The forearm of our robot has a hand-hole, through which a fitter reaches cables and some screws. It needs a cover that keeps out coolant splash to IP54 and comes off with one key.

From the centre of the opening:
- Opening: 84 × 38 mm, corners of 16 mm radius.
- Land: milled flat, 108 × 66 mm with 14 mm corners. Stay within it, as the cast skin beyond is uneven.
- Threads: four M4, 9 mm deep, at 42 mm along and 25 mm across.
- Seal: 1 mm rubber sheet, cut to the cover's outline and squeezed to 0.85 mm.

Nothing loads the cover except the seal and an occasional knock. Hands touch its edges. The arm is painted, and the cover should match. 400 a year, one on each arm.

A flat plate does the job, so it is laser-cut from 1.9 mm DC01 with no bends. Tumbling rounds the edges for the fitter's hands, and powder coating gives the colour and keeps rust away.

The outline is 104 × 62 mm with 12 mm corners, 2 mm inside the land all round. That gives the rubber a band 10 mm wide at the ends and 12 mm along the sides.

The four 4.5 mm holes lie outside the opening's rounded corners, with about 9 mm of rubber between hole and opening. Water that creeps down a screw therefore still meets the seal. M4 × 10 screws pass sheet and rubber and hold in about 7 mm of thread, short of the bottom.

CAD program (FreeCAD, mm):

```python
"""Window cover."""

import FreeCAD as App
import Part
from FreeCAD import Vector

SHEET = 1.9
CLEARANCE = {3: 3.4, 4: 4.5, 5: 5.5, 6: 6.6, 8: 9, 10: 11, 12: 13.5, 16: 17.5}
WINDOW = (84, 38)


def corners(width, height):
    return [(u * width / 2, v * height / 2) for u, v in ((1, 1), (-1, 1), (-1, -1), (1, -1))]


def panel(width, height, radius):
    plate = Part.makeBox(width, height, SHEET, Vector(-width / 2, -height / 2, 0))
    upright = [e for e in plate.Edges if e.BoundBox.ZLength > SHEET / 2]
    return plate.makeFillet(radius, upright)


WINDOW_SCREWS = corners(WINDOW[0], WINDOW[1] + 12)


def make_window_cover():
    cover = panel(WINDOW[0] + 20, WINDOW[1] + 24, 12)
    holes = [Part.makeCylinder(CLEARANCE[4] / 2, SHEET + 2, Vector(u, v, -1)) for u, v in WINDOW_SCREWS]
    return cover.cut(holes)


result = make_window_cover()
Part.show(result)
```
